- Drain point of the spill tray under a generator set's fuel tank. Rain and spilt diesel are let out here from below.
- The tray is 1.5 mm steel sheet with an 18 mm hole. Its upper face lies 71.5 mm above the ground. The tray's edge starts to bend up 15.5 mm from the hole's centre.
- The outlet is shut by a standard M12 × 1.5 screw plug with 12 mm of thread, on a sealing washer 12 × 16 × 1.5 mm.
- The tray must empty down to its floor, and no liquid may seep out past the part.
- Liquid stands at most 155 mm deep. As water, that is 0.155 × 1,000 × 9.81 = 1.5 kPa.
- It stands outdoors, wet with water and diesel.
- 150 a year.

The tray is 1.5 mm thick, which is one turn of an M12 × 1.5 thread. So the thread needs a boss of its own. I turn it from S235 bar, because it is welded to a mild steel tray and 150 a year need no tooling.

A 17.9 mm spigot centres it in the tray's hole. The spigot is 1.5 mm long, so it ends flush with the tray's upper face and leaves no rim to hold liquid back.

Below the tray the boss is 12 mm high. With the washer under its head, the plug reaches 10.5 mm into the 13.5 mm bore. Its tip stays 3 mm below the tray's floor.

The outside diameter is 28 mm. That gives an 8 mm wide face round the bore for the 16 mm washer. At 14 mm radius, the boss also stays on the flat of the tray, 1.5 mm short of the bend. The thread is masked when the skid is coated.

The part in OpenSCAD (millimetres):

```openscad
// Drain boss, built upside down: z = 0 is the tray's underside, and z points down to the ground.

$fn = 96;

TRAY_T = 1.5;
DRAIN_BOSS = [28, 12, 18, TRAY_T];  // diameter, height, spigot diameter, spigot height
DRAIN_THREAD = [12, 1.5];           // diameter, pitch
SPIGOT_PLAY = 0.1;

eps = 0.01;

module spigot_boss(d, high, spigot_d, spigot_h, bore) {
    difference() {
        union() {
            cylinder(d = d, h = high);
            translate([0, 0, -spigot_h])
                cylinder(d = spigot_d - SPIGOT_PLAY, h = spigot_h + eps);
        }
        translate([0, 0, -spigot_h - eps])
            cylinder(d = bore, h = spigot_h + high + 2 * eps);
    }
}

spigot_boss(DRAIN_BOSS[0], DRAIN_BOSS[1], DRAIN_BOSS[2], DRAIN_BOSS[3], DRAIN_THREAD[0]);
```
